Design the last pinion shaft of a wheelchair's hub drive. Positions run along its axis from the drive plate's inboard face, outward positive.

- A 6001 bearing fills 0 to 8 mm and a 6002 fills 31 to 40.
- The pinion drives an internal ring gear of module 1.5 with 102 teeth, from 42 to 54 mm, at 63.75 mm centres and a ratio of 6.
- The driving gear's hub lies from −11.5 to 0. It has a 12 mm bore and a 4 x 4 x 10 mm key, and needs holding endwise.
- A belt passes between the bearings, 9.5 mm from the axis.
- The cover leaves a 14 mm bore to −15 mm. The hub's wall is at 60 mm.

The wheel's peak torque is 56 N m, so the shaft carries 9.3 N m, at up to 312 rpm in grease. Annual quantity: 20.

A ratio of 6 to 102 teeth gives 17 teeth, cut in one piece with the shaft. At the peak they carry 56 N m / 76.5 mm = 732 N. Over 12 mm of face that is about 134 MPa at the root, so the shaft is 42CrMo4 with induction-hardened teeth.

The pinion overhangs the 6002 by 12.5 mm from centre to centre. With the pressure angle, 779 N bends the 15 mm seat with 9.7 N m, or 29 MPa.

It is turned, hobbed and ground. The seats are 12.011 and 15.011 mm for a light press. Between them the shaft is 14.9 mm, which leaves 2 mm to the belt. The shoulder behind the teeth is 19 mm, below their 21.75 mm root, so the hob runs out freely.

The teeth run from 41 to 55 mm, 1 mm past the ring gear at each side. At the other end are a keyway 2.5 mm deep and a circlip groove at the gear's inboard face. The shaft stops at −14.5 mm, inside the cover.

The part in CadQuery (millimetres):

```python
"""Second shaft."""

import math
import cadquery as cq


def sin(a):
    return math.sin(math.radians(a))


def cos(a):
    return math.cos(math.radians(a))


def polar(r, a):
    return r * cos(a), r * sin(a)


LEAD_IN = 0.5
BEARINGS = {"608": (8, 22, 7, 12.5), "6000": (10, 26, 8, 15.1), "6001": (12, 28, 8, 17.1), "6002": (15, 32, 9, 20.4)}  # bore, outside, width, inner ring
RING_MODULE = 1.5
SECOND_TEETH = 17
BACKLASH = 0.08
COVER_ROOM = 14
CARRIER_TOP = 40
GEAR_FACE = (-11.5, -1.5)
SECOND_FACE = (41, 55)
SECOND_START = -COVER_ROOM - 0.5
KEY_W = 4
KEY_L = 10
KEY_Z = -5.5
KEY_DEPTH = 2.5
SECOND_TIP = RING_MODULE * (SECOND_TEETH + 2) / 2
SECOND_JOURNAL = 12.011 / 2
PINION_JOURNAL = 15.011 / 2
PINION_BEARING_Z = CARRIER_TOP - BEARINGS["6002"][2]
SECOND_OUT = [(5.5, SECOND_START), (SECOND_JOURNAL, SECOND_START + LEAD_IN), (SECOND_JOURNAL, 8), (7.45, 8), (7.45, PINION_BEARING_Z - 1), (PINION_JOURNAL, PINION_BEARING_Z), (PINION_JOURNAL, CARRIER_TOP),
              (9.5, CARRIER_TOP), (9.5, SECOND_FACE[0]), (SECOND_TIP, SECOND_FACE[0]), (SECOND_TIP, SECOND_FACE[1] - LEAD_IN), (SECOND_TIP - LEAD_IN, SECOND_FACE[1])]
SECOND_GROOVE = (11.5, GEAR_FACE[0] - 1.1, GEAR_FACE[0])  # DIN 471, 12 x 1


def turn(outside, groove):
    """Revolves a profile of (radius, z) about z: the outside runs up, the axis back down. groove: diameter, from, to."""
    body = (
        cq.Workplane("XZ")
        .polyline([*outside, (0, outside[-1][1]), (0, outside[0][1])])
        .close()
        .revolve(360, (0, 0, 0), (0, 1, 0))
    )
    diameter, start, end = groove
    ring = cq.Workplane("XY", origin=(0, 0, start)).circle(diameter).circle(diameter / 2).extrude(end - start)
    return body.cut(ring)


def flank(module, teeth, low, high, backlash):
    """Points (radius, angle from the tooth's middle) up one 20 degree involute flank, from a root below the base circle."""
    base, involute = module * teeth / 2 * cos(20), lambda a: math.degrees(math.tan(a) - a)
    half = 90 / teeth - math.degrees(backlash / (module * teeth)) + involute(math.radians(20))
    radii = [base + (high - base) * (k / 5) ** 1.5 for k in range(6)]
    return [(low, half)] + [(r, half - involute(math.acos(min(base / r, 1)))) for r in radii]


def toothed(module, teeth, low, high, face, backlash=BACKLASH):
    """A wheel between two radii, with a tooth on +x."""
    side, pitch = flank(module, teeth, low, high, backlash), 360 / teeth
    wheel = cq.Workplane("XY", origin=(0, 0, face[0])).moveTo(*polar(low, -side[0][1]))
    for a in (k * pitch for k in range(teeth)):
        up, down = [polar(r, a - t) for r, t in side], [polar(r, a + t) for r, t in side[::-1]]
        wheel = (
            wheel.lineTo(*up[1])
            .spline(up[2:], includeCurrent=True)
            .threePointArc(polar(high, a), down[0])
            .spline(down[1:6], includeCurrent=True)
            .lineTo(*down[6])
            .threePointArc(polar(low, a + pitch / 2), polar(low, a + pitch - side[0][1]))
        )
    return wheel.close().extrude(face[1] - face[0])


def tooth_gaps(module, teeth, face):
    wheel = toothed(module, teeth, module * (teeth / 2 - 1.25), module * (teeth / 2 + 1.1), face)
    return (
        cq.Workplane("XY", origin=(0, 0, face[0]))
        .circle(module * (teeth / 2 + 2))
        .extrude(face[1] - face[0])
        .cut(wheel)
    )


keyway = cq.Workplane("YZ", origin=(6 - KEY_DEPTH, 0, KEY_Z)).slot2D(KEY_L, KEY_W, 90).extrude(KEY_W)

result = (
    turn(SECOND_OUT, SECOND_GROOVE)
    .cut(tooth_gaps(RING_MODULE, SECOND_TEETH, SECOND_FACE))
    .cut(keyway)
)
```
